Four of these, 80,000 a year, screw a server heatsink down on sprung M4 x 0.7 studs with a T30 driver at up to 1.36 N m, and they must shed no metal chips. Each bears on an aluminium deck round a 5 mm hole, where the stud tip stands 4.1 mm up before tightening; it lives in a 10.8 mm bore whose three lugs, on an 8.8 mm circle with undersides 6.4 mm above the deck, must keep it captive yet let it rise clear of the stud and float. Working pull is 330 N at up to 80 °C, nothing may stand more than 20.5 mm above the deck even with the nut raised, and the maker's moulds run no hotter than 150 °C.

Plastic answers the chips, and PPS with 40% glass keeps its strength at 80 °C and can be moulded at 150 °C. At 1.36 N m the pull reaches about 1700 N. On the first 3.8 mm of engaged thread, which fills seven eighths of the cylinder round the stud, that is 41 MPa of shear.

The height adds up from below: 8 mm of thread, 2 mm of plain 3.3 mm bore and a 5.5 mm deep socket make 15.5 mm. Raised, the top is at 19.7 mm. The 8.1 mm barrel leaves about 2 mm of wall round the thread, but only about 1 mm outside the socket's lobes, and under 0.4 mm at its flared mouth, so the drive needs a torque test.

A 10 mm flange, from 1 to 2.2 mm up, meets the lugs after 4.2 mm of lift and floats at least 0.3 mm each way. The barrel tapers 0.5° for the mould. The thread is drilled and tapped afterwards, with a 4.6 mm lead-in to find the stud. Six shallow dimples lie between the socket's lobes.

The model, in FreeCAD:

```python
"""Nut."""

import math

import FreeCAD as App
import Part
from FreeCAD import Vector

NUT_D, NUT_H, NUT_DRAFT, NUT_R = 8.1, 15.5, 0.5, 0.2
FLANGE_D, FLANGE_Z, FLANGE_T = 10, 1, 1.2
THREAD, THREAD_PITCH, THREAD_L, LEAD_IN_D = 4, 0.7, 8, 4.6  # M4 stud of the bolster plate
TAP_DRILL = THREAD - THREAD_PITCH
DRIVE_A, DRIVE_B = 5.7, 4.15  # ISO 10664 socket for a T30 driver
DRIVE_H = 5.5
FLARE, FLARE_H, DRIVE_TAPER = 1.18, 1, 1.03
DIMPLE_D, DIMPLE_H, DIMPLE_AT = 0.8, 0.3, 3.1


def six_lobes(size, z):
    """The outline of the T30 socket at height `z`, enlarged by `size`."""
    tip, root = size * DRIVE_A / 2, size * DRIVE_B / 2
    flank = root + 0.68 * (tip - root)

    def polar(r, angle):
        return Vector(r * math.cos(math.radians(angle)), r * math.sin(math.radians(angle)), z)

    lobes = []
    for a in range(0, 360, 60):
        lobes.append(Part.Arc(polar(flank, a - 11), polar(tip, a), polar(flank, a + 11)).toShape())
        lobes.append(
            Part.Arc(polar(flank, a + 11), polar(root, a + 30), polar(flank, a + 49)).toShape()
        )
    return Part.Wire(lobes)


shank_h = NUT_H - FLANGE_Z
shank = Part.makeCone(
    NUT_D / 2,
    NUT_D / 2 - shank_h * math.tan(math.radians(NUT_DRAFT)),
    shank_h,
    Vector(0, 0, FLANGE_Z),
)
flange = Part.makeCylinder(FLANGE_D / 2, FLANGE_T, Vector(0, 0, FLANGE_Z))
socket = Part.makeLoft(
    [
        six_lobes(size, NUT_H - depth)
        for depth, size in ((DRIVE_H, 1), (FLARE_H, DRIVE_TAPER), (0, FLARE))
    ],
    True,
    True,
)

nut = Part.makeCylinder(NUT_D / 2, FLANGE_Z).fuse(shank).fuse(flange).removeSplitter()
rims = [
    e
    for e in nut.Edges
    if isinstance(e.Curve, Part.Circle)
    and e.Curve.Center.z > 0.01
    and e.Curve.Radius <= NUT_D / 2 + NUT_R
]
nut = nut.makeFillet(NUT_R, rims)
nut = nut.cut(socket)
nut = nut.cut(Part.makeCylinder(TAP_DRILL / 2, NUT_H))
nut = nut.cut(Part.makeCylinder(THREAD / 2, THREAD_L))
nut = nut.cut(Part.makeCone(LEAD_IN_D / 2, 0, LEAD_IN_D / 2))
for a in range(30, 390, 60):
    x = DIMPLE_AT * math.cos(math.radians(a))
    y = DIMPLE_AT * math.sin(math.radians(a))
    nut = nut.cut(Part.makeCylinder(DIMPLE_D / 2, DIMPLE_H, Vector(x, y, NUT_H - DIMPLE_H)))

result = nut
Part.show(result)
```
